The rotating shell of an external-rotor fan motor holds the rotor core inside and the fan blades outside. Measure z in mm from its closed front face.

- Core: 105.28 across, z 20.5 to 50.5, pushed in from the open end. It must stay fast and true. Its cage reaches radius 49, from z 5.5.
- Hub: 20 mm spigot through the front, with a 30 mm flange resting inside at z 2.
- Windings begin at z 5; keep 3 mm away.
- Seven blades: roots on radius 54, between about z 27 and 60. Each weighs about 45 g, centred at radius 90.
- Stator casting: a fixed lip 104 across starts at z 67. The shell should run round it to keep dirt out. Struts stand at z 76.
- The filter's support grid lies at z -6.

Top speed is 2,600 rpm, in a stream of filtered room air. Plan for 20,000 a year.

A closed shell with thin, even walls suits drawing from sheet, and DC01 both draws and welds well. The blank is about 200 mm across for a 108 mm cup. That ratio of 1.9 is close to the limit of a single draw, so there are two.

- **Wall:** 2 mm, with an 8 mm outer corner radius. Each blade pulls on the bored wall with 0.045 kg x (272 rad/s)² x 0.09 m = 300 N.
- **Core seat:** bored to 105.2 mm, it grips the core by 0.08 mm and leaves 1.4 mm of wall. The bore stops at a 0.6 mm ledge, which sets the core's depth. It is cut after hub and blades are welded on, so weld distortion does not tilt the core.
- **Mouth:** 105.4 mm lets the core enter straight before it meets the tight seat.
- **Rim:** at 71 mm long, the cup overlaps the fixed lip by 4 mm, with a 0.7 mm gap at the mouth's bore. It stays 5 mm clear of the struts.
- **Front hole:** 20.1 mm, to centre the hub.

The part in OpenSCAD (millimetres):

```openscad
// Rotor cup.

$fn = 240;
eps = 0.01;

STACK_AT = 14.5;
STACK = 30;
ROTOR_D = 105.2;
CUP_AT = -6;
CUP_D = 108;
CUP_T = 2;
CUP_H = 71;
CUP_MOUTH = 105.4;
HUB_D = 20;

// The cup's outside (inset 0) or its inside, as a solid.
module cup_form(inset, height) {
    r = CUP_D / 2 - inset;
    fillet_r = 4 * CUP_T - inset;
    rotate_extrude()
        polygon(concat(
            [[0, height], [0, inset]],
            [for (a = [-90 : 5 : 0])
                [r - fillet_r + fillet_r * cos(a), inset + fillet_r + fillet_r * sin(a)]],
            [[r, height]]
        ));
}

LEDGE_AT = STACK_AT - CUP_AT;
CUP_BORE = [
    [ROTOR_D / 2, LEDGE_AT],
    [ROTOR_D / 2, LEDGE_AT + STACK],
    [CUP_MOUTH / 2, LEDGE_AT + STACK + 2],
    [CUP_MOUTH / 2, CUP_H - 1],
    [CUP_MOUTH / 2 + 0.3, CUP_H]
];

difference() {
    cup_form(0, CUP_H);
    cup_form(CUP_T, CUP_H);
    // the wider mouth leads the core in straight, to its seat and a ledge
    rotate_extrude()
        polygon(concat(
            [[0, LEDGE_AT]],
            CUP_BORE,
            [[CUP_MOUTH / 2 + 0.3, CUP_H + eps], [0, CUP_H + eps]]
        ));
    translate([0, 0, -eps])
        cylinder(r = HUB_D / 2 + 0.05, h = LEDGE_AT);
}
```
